Please design the open lower body of a mower's petrol tank; a flat lid with the filler is welded on top afterwards. It must give at least 11 litres above the outlet.

The tank stands in a drip tray, 387 × 253 mm inside, and must keep at least 8 mm from its walls all round for rubber pads. The longer side lies across the machine. Two straps press it down on pads near its front and rear walls.

The outlet is a round boss, 24 mm in diameter with an M10 thread, welded to the front wall. Its axis is 70 mm left of the middle and 16 mm above the tank's underside, where the tray has a slot for it.

It holds petrol on 20 degree banks, under engine vibration. 300 a year.

At 300 a year a folded box beats a drawn one, which would need a press tool. The blank is laser cut from 1.52 mm DC01, which folds easily and welds tight. Four walls are bent up and the corners seam welded. It is powder coated once the lid is on.

With 8.5 mm left for the pads all round, the tray leaves room for 370 × 236 mm, and I use all of it to keep the tank low. Inside, that is 367 × 233 mm. With walls 153 mm high, 141.5 mm of depth lies above the lower edge of the outlet hole: 12.1 litres.

The outlet hole is 9 mm, smaller than the boss's thread, so the boss covers it fully and is welded round its outside. At 16 mm up, the 24 mm boss still sits on flat wall, clear of the bottom bend. The rim is left plain, as a straight edge for the lid's weld.

The part in build123d (millimetres):

```python
"""Tank tub."""

import math
from build123d import *

THIN, PANEL, TRAY = 1.52, 1.9, 3.04
WALL = 3.42
PLATE = 4.76
BEND_R = {THIN: 2, PANEL: 2, TRAY: 3.5, WALL: 4, PLATE: 9}
RELIEF = 3.5  # at the ends of bends that meet
TANK = (370, 236, 153)
OUTLET = (70, 16)


def facing(point, way, x_dir=None):
    return Plane(point, x_dir=x_dir, z_dir=way).location


def outline(corners):
    """A flat face from corners (x, y) or (x, y, radius)."""
    face = Face(Wire.make_polygon([c[:2] for c in corners]))
    for x, y, radius in (c for c in corners if len(c) > 2 and c[2]):
        face = face.fillet_2d(radius, [face.vertices().sort_by_distance((x, y, 0))[0]])
    return face if face.normal_at().Z > 0 else -face


def pierce(places, d, reach=12):
    with Locations(*places):
        Cylinder(d / 2, reach, mode=Mode.SUBTRACT)


def folded(facets, t):
    """Sheet folded to facets, given by their corners (x, y, z) or (x, y, z, radius) on one side of the sheet.

    The first facet runs anticlockwise as seen from that side. Each later one starts with the edge along which it is bent from an
    earlier one; its third corner sets its slope, and the rest fall onto its plane. Other edges that meet are left as seams.
    """
    radius, known, flats, folds = BEND_R[t], {}, [], []
    for corners in facets:
        keys = [tuple(round(v, 2) for v in c[:3]) for c in corners]
        points = [known.get(k, Vector(c[:3])) for k, c in zip(keys, corners)]
        normal = (points[1] - points[0]).cross(points[2] - points[0]).normalized()
        points = [p - normal * (p - points[0]).dot(normal) for p in points]
        rounds = [c[3] if len(c) > 3 else 0 for c in corners]
        known = dict(zip(keys, points)) | known
        if flats:
            parent, edge = next((f, i) for f in flats for i in range(len(f["keys"])) if {f["keys"][i - 1], f["keys"][i]} == set(keys[:2]))
            if parent["keys"][edge] != keys[0]:
                keys, points, rounds = ([v[1], v[0], *v[:1:-1]] for v in (keys, points, rounds))
        normal = sum((points[i - 1].cross(p) for i, p in enumerate(points)), Vector()).normalized()
        flat = dict(keys=keys, points=points, rounds=rounds, normal=normal, back=[0] * len(keys))
        for other in flats:
            for i in range(len(keys)):
                for j in range(len(other["keys"])):
                    if (keys[i - 1], keys[i]) == (other["keys"][j], other["keys"][j - 1]):
                        axis = (points[i - 1] - points[i]).normalized()
                        turn = math.atan2(other["normal"].cross(normal).dot(axis), other["normal"].dot(normal))
                        bent = other is parent and i == 1
                        back = (radius * bent + t * (turn > 0)) * math.tan(abs(turn) / 2) + (0 if bent else 0.2)
                        flat["back"][i] = other["back"][j] = back
                        if bent:
                            folds.append((other, j, flat, axis, turn))
        flats.append(flat)
    solids = []
    for flat in flats:
        points, normal, back = flat["points"], flat["normal"], flat["back"]
        inward = [normal.cross(p - points[i - 1]).normalized() for i, p in enumerate(points)]
        flat["cut"] = []
        for p, a, b, da, db in zip(points, inward, inward[1:] + inward[:1], back, back[1:] + back[:1]):
            c = a.dot(b)
            flat["cut"].append(p + (a * (da - c * db) + b * (db - c * da)) / (1 - c * c))
        plane = Plane(points[0], z_dir=normal)
        face = outline([(*tuple(plane.to_local_coords(p))[:2], r) for p, r in zip(flat["cut"], flat["rounds"])])
        solids.append(Solid.extrude(plane * face, normal * -t))
    for parent, j, flat, axis, turn in folds:
        start, down = parent["cut"][j - 1], -parent["normal"]
        a = start + axis * max(0, (flat["cut"][1] - start).dot(axis))
        b = start + axis * min((parent["cut"][j] - start).dot(axis), (flat["cut"][0] - start).dot(axis))
        if abs(turn) > math.radians(40):  # reliefs where a sharp bend meets another aslant
            before, after = (RELIEF if parent["back"][k] and abs(axis.dot(parent["cut"][k] - parent["cut"][k - 1])) > 0.01 else 0 for k in (j - 1, (j + 1) % len(parent["cut"])))
            a, b = a + axis * before, b - axis * after
        about = Axis(a + down * (radius + t), axis) if turn > 0 else Axis(a - down * radius, -axis)
        solids.append(Solid.revolve(Face(Wire.make_polygon([a, b, b + down * t, a + down * t])), math.degrees(abs(turn)), about))
    return solids[0].fuse(*solids[1:], tol=1e-4).clean()


def pan(corners, rise):
    """The facets of a tray: a floor, and a wall on each of its edges."""
    top = [tuple(Vector(c) + Vector(rise)) for c in corners]
    return [corners, *([corners[i - 1], corners[i], top[i], top[i - 1]] for i in range(len(corners)))]


def oblong(length, width, z=0):
    """The corners of a level rectangle, anticlockwise from below."""
    return [(-length / 2, -width / 2, z), (-length / 2, width / 2, z), (length / 2, width / 2, z), (length / 2, -width / 2, z)]


with BuildPart() as tub:
    add(folded(pan(oblong(*TANK[:2]), (0, 0, TANK[2])), THIN))  # the corners are seam welded
    pierce([facing((OUTLET[0], -TANK[1] / 2, OUTLET[1]), (0, 1, 0))], 9)

result = tub.part
```
